Three wheels guide each rubber track of a 205 kg sprayer. This part holds them and is bolted to the hull's side. The datum is the middle wheel's axis on the track's centre plane.
- Wheels: 140 mm diameter, rim 36 wide, hub 44 wide, at 0 and 358 mm to front and rear.
- Their fixed axles are clamped by M10 bolts between inner faces at 77.6 inboard and 44.6 outboard. The end axles need 12 mm of adjustment each way.
- The hull's wall is 81 inboard. Its M10 bolts sit at 108 and 172 to front and rear, 13 below and 20 above the axis. A 34 mm hole in the wall lets a socket reach the middle axle's inner bolt.
- At 140 to front and rear, a 4.76 mm bulkhead is welded across the inside of this part. Level with each, a strut inside the wall runs up to the hull's frame rail.
- Any one wheel may carry 1,000 N.
- The track's guide horns pass 54 below the axis.
- Mud, stones and wet grass. The wheels must come out without taking this part off.
- 600 a year.

An axle held at both ends needs two cheeks, and mud needs a way out. A channel that is open below gives both, and a wheel with its axle can be lifted in from underneath.

It is laser-cut from 3.42 mm S235 and folded twice, 129 mm wide outside. The cheeks end 35 mm below the axis, 19 mm clear of the guide horns. The wheels are taller than the channel, so its web has windows 48 mm wide. Beyond 318 mm the web stops and the cheeks run on as a fork.

An end wheel's centre plane lies 46.3 mm from the outer cheek and 79.3 mm from the inner one, so the outer cheek takes 63% of the 1,000 N. With the axle 12 mm out, it carries 630 x 0.092 = 58 N m where the window begins. At 75 mm high it sees about 18 MPa. Reckoned alone as far back as the bulkhead, it carries 630 x 0.23 = 145 N m and sees about 45 MPa, a fifth of S235's yield of 235 MPa.

The channel hangs on its inner cheek alone, and an open section twists easily. The two bulkheads take that overhang to the hull's bolts, so they can't be left out.

The middle axle has round 10.5 mm holes. The end axles have slots of the same width with 24 mm of travel. Eight 11 mm holes in the inner cheek take the hull's bolts.

The model, in OpenSCAD:

```openscad
// Track beam. A channel, open below; from the middle roller's centre, x outward.

$fn = 96;
eps = 0.01;

SIDES = [-1, 1];  // to the rear, to the front
T_WALL = 3.42;
BEND = 4;
CLEAR = 11;
HALF = 310;
TRACK_X = 391;
IDLER_HUB = 44;
IDLER_SPAN = 358;
// from the middle roller's centre
BEAM_OUT = 48;
BEAM_TOP = 40;
BEAM_LOW = 35;
BEAM_SLOT = 12;
BEAM_IN = HALF - TRACK_X;
STRUT_Y = [-140, 140];  // a strut inside the wall and a bulkhead in the beam carry the track's overhang to the frame rail
BEAM_BOLTS_AT = [for (y = STRUT_Y, s = SIDES, z = [-13, 20]) [y + s * 32, z]];
AXLE_D = 10.5;

end = IDLER_SPAN + BEAM_SLOT;
fork = IDLER_SPAN - 40;
wheel = IDLER_HUB / 2 + 2;

module rounded(size, r) {
    offset(r) offset(delta = -r) square(size, center = true);
}

module slot(length, d) {
    hull()
        for (s = SIDES)
            translate([s * length / 2, 0]) circle(d = d);
}

// Extrudes a side view, drawn in y and z, across the beam's width.
module across() {
    translate([BEAM_IN - 1, 0, 0])
        rotate([90, 0, 90])
            linear_extrude(BEAM_OUT - BEAM_IN + 2) children();
}

// The bent sheet's section; its legs run on below the beam's lower edge.
module section() {
    width = BEAM_OUT - BEAM_IN;
    height = BEAM_TOP + BEAM_LOW + 20;
    translate([(BEAM_IN + BEAM_OUT) / 2, BEAM_TOP])
        difference() {
            translate([0, -height / 2])
                rounded([width, height], BEND + T_WALL);
            translate([0, -T_WALL - height / 2 - 10])
                rounded([width - 2 * T_WALL, height + 20], BEND);
        }
}

module side() {
    translate([-fork, -BEAM_LOW])
        square([2 * fork, BEAM_LOW + BEAM_TOP + 1]);
    translate([0, -2.5])
        slot(2 * end, 2 * BEAM_LOW - 5);
}

module wheel_openings() {
    translate([0, 0, BEAM_TOP - T_WALL - eps])
        linear_extrude(T_WALL + 2 * eps) {
            rounded([2 * wheel, 136], 5);
            for (s = SIDES)
                translate([0, s * IDLER_SPAN]) rounded([2 * wheel, 160], 5);
        }
}

module axle_holes() {
    across() {
        circle(d = AXLE_D);
        for (s = SIDES)
            translate([s * IDLER_SPAN, 0]) slot(2 * BEAM_SLOT, AXLE_D);
    }
}

module bolt_holes() {
    for (p = BEAM_BOLTS_AT)
        translate([BEAM_IN - eps, p[0], p[1]])
            rotate([0, 90, 0]) cylinder(d = CLEAR, h = 5);
}

difference() {
    intersection() {
        rotate([90, 0, 0])
            linear_extrude(2 * (end + BEAM_LOW), center = true) section();
        across() side();
    }
    wheel_openings();
    axle_holes();
    bolt_holes();
}
```
